When a power supply module slides home, a catch on its left side must spring into the bay's wall. A finger at the front releases it.

Datum, in mm: x inward from the left wall's inner face, y back from the front plate, z up from the underside.

- The wall is 0.8 thick, with 2.1 holes at y 47.5, z 27 and 34, and a window at y 9.4 to 24, z 26.2 to 32.
- The bay's slot spans y 9.8 to 24.8, z 26 to 32. The catch should stand 1.5 to 2.5 beyond the wall's outer face.
- A notch in the plate, x 2.6 to 14.7, open above z 36.6, lets the release out. A knob seats at x 6.7, y -6.7, z 38, and needs a 2.2 hole.
- A mains inlet fills the space inward of x 2.3, below z 30.3, as far back as y 24. Beside the catch its top lies at z 29.35, with the corner rounded to 2.3.
- Release push to the right: 15 N at most. It must return by itself.
- Yearly need: 20,000.

Catch, return spring and release arm can be one stamping, so I use 0.6 mm stainless spring strip, 301, with 2.4 mm bend radii.

The riveted end is 13 mm wide. Ahead of y 24.5 the leaf narrows and, but for the catch, stays above z 31.5, clear of the inlet. There its top edge folds over into a flat strip, which stiffens it and carries the knob through the notch. Bending is thus left to the 20 mm or so behind the catch.

The strip is 6.8 mm wide and can move 4.6 mm before it meets the notch's end. With the leaf set 1.5 degrees toward the wall as preload, that takes about 9 N and draws the catch back some 3.3 mm. Through the two holes, the weakest section, the stress is at most 9 x 54.2 / 0.53 = 920 MPa, which spring-hard strip bears.

The catch is a tab bent out at 40 degrees, 2.0 mm proud of the wall. It hangs down to z 26.9 and, drawn back 3.3 mm, passes the inlet's rounded corner by only some 0.4 mm. Its slanted edge rides over the bay wall on the way in. Its square front edge rises from inside the window, so thin bay sheet cannot get under it.

The model, in OpenSCAD:

```openscad
/*
Latch leaf. The folded strip stiffens it from the knob to the barb's heel, so that it bends behind the barb.
The barb is a tab set out sideways: its slanted edge is the ramp, and its square front edge rises from inside the wall, so that no sheet gets under it.
x runs from the middle of the case, so that the left wall's inner face lies at x = -52.2; y and z are the brief's.
The leaf is drawn as fitted, flat on the wall, without its set of 1.5 degrees.
*/

$fn = 96;
eps = 0.01;

WIDTH = 106;
HALF = WIDTH / 2;
SHEET = 0.8;
LEAF = 0.6;
LEAF_R = 2.4;
STRIP_X = [-48.9, -42.1];
STRIP_TOP = 38;
LEAF_END = 50.5;
LEAF_Z = [24, 37];
RIVETS = [[47.5, 27], [47.5, 34]];
BARB_Y = [10, 23];
BARB_Z = 31.5;
BARB_L = 4.5;
BARB_ANGLE = 40;
KNOB_AT = [(STRIP_X[0] + STRIP_X[1]) / 2, -6.7];

function unit(v) = v / norm(v);

function arc(centre, radius, from, to) =
    let (steps = ceil($fn * abs(to - from) / 360))
    [for (i = [0:steps])
        let (a = from + (to - from) * i / steps)
        centre + radius * [cos(a), sin(a)]];

// The points that stand for a corner: itself, or an arc if it has a radius.
function rounded(before, corner, after) =
    let (c = [corner[0], corner[1]])
    len(corner) == 2 ? [c] :
    let (
        radius = corner[2],
        u = unit([before[0], before[1]] - c),
        v = unit([after[0], after[1]] - c),
        angle = acos(u * v),
        centre = c + unit(u + v) * radius / sin(angle / 2),
        first = c + u * radius / tan(angle / 2) - centre,
        from = atan2(first[1], first[0]),
        turn = sign(cross(v, u)) * (180 - angle)
    )
    arc(centre, radius, from, from + turn);

// A flat sheet with its middle on z = 0; a corner's third number is its radius.
module outline(corners) {
    n = len(corners);
    linear_extrude(height = LEAF, center = true)
        polygon([for (i = [0:n - 1])
            each rounded(corners[(i + n - 1) % n], corners[i], corners[(i + 1) % n])]);
}

// A section in x and z, drawn out from y = from to y = to.
module section(points, from, to) {
    translate([0, to, 0])
        rotate([90, 0, 0])
            linear_extrude(height = to - from)
                polygon(points);
}

RIVET_HOLE = 2.1;

x = SHEET - HALF + LEAF / 2;
lean = BARB_ANGLE;
level = STRIP_TOP - LEAF / 2;
start = 1.6;
strip_end = 9;
shoulder = STRIP_TOP - LEAF - LEAF_R - 0.5;
heel = BARB_Y[1] + 1.5;
setback = (LEAF_R + LEAF / 2) * tan(lean / 2);
knee = BARB_Z - setback;
bend = 1.3;
outer = x - LEAF / 2;
inner = x + LEAF / 2;

module leaf() {
    translate([x, 0, 0])
        rotate([90, 0, 90])
            outline([
                [start, BARB_Z, 1], [heel, BARB_Z, 0.5], [heel, LEAF_Z[0], 2], [LEAF_END, LEAF_Z[0], 1],
                [LEAF_END, LEAF_Z[1], 1], [heel + 5, LEAF_Z[1], 2], [heel + 2, shoulder, 1], [start, shoulder]
            ]);
}

module tab() {
    translate([x, 0, knee])
        rotate([0, 180 + lean, 0])
            rotate([90, 0, 90])
                outline([
                    [BARB_Y[0], bend - eps], [BARB_Y[1], bend - eps], [BARB_Y[1], bend],
                    [BARB_Y[0] + 1.5, BARB_L], [BARB_Y[0], BARB_L, 0.3]
                ]);
}

// A point of the barb's section, at radius from the bend's centre and along past the bend.
function barb_point(radius, along) = [
    outer - LEAF_R + radius * cos(lean) - along * sin(lean),
    BARB_Z - radius * sin(lean) - along * cos(lean)
];

module barb() {
    centre = [outer - LEAF_R, BARB_Z];
    section(concat(
        [[outer, shoulder]],
        arc(centre, LEAF_R, 0, -lean),
        [barb_point(LEAF_R, bend - setback), barb_point(LEAF_R + LEAF, bend - setback)],
        arc(centre, LEAF_R + LEAF, -lean, 0),
        [[inner, shoulder]]
    ), BARB_Y[0], BARB_Y[1]);
}

module fold() {
    centre = [inner + LEAF_R, STRIP_TOP - LEAF - LEAF_R];
    section(concat(
        [[outer, shoulder - eps]],
        arc(centre, LEAF_R + LEAF, 180, 90),
        [[STRIP_X[0] + eps, STRIP_TOP], [STRIP_X[0] + eps, STRIP_TOP - LEAF]],
        arc(centre, LEAF_R, 90, 180),
        [[inner, shoulder - eps]]
    ), start, heel);
}

module strip() {
    translate([0, 0, level])
        outline([
            [STRIP_X[0], KNOB_AT[1] - 3.5, 2], [STRIP_X[1], KNOB_AT[1] - 3.5, 2], [STRIP_X[1], strip_end, 2],
            [STRIP_X[0] + 2.5, heel, 1], [STRIP_X[0], heel]
        ]);
}

module knob_hole() {
    translate([KNOB_AT[0], KNOB_AT[1], STRIP_TOP - LEAF - eps])
        cylinder(h = LEAF + 2 * eps, d = 2.2);
}

module rivet_holes() {
    for (at = RIVETS)
        translate([-HALF, at[0], at[1]])
            rotate([0, 90, 0])
                cylinder(h = SHEET + LEAF + eps, d = RIVET_HOLE);
}

difference() {
    union() {
        leaf();
        barb();
        tab();
        fold();
        strip();
    }
    knob_hole();
    rivet_holes();
}
```
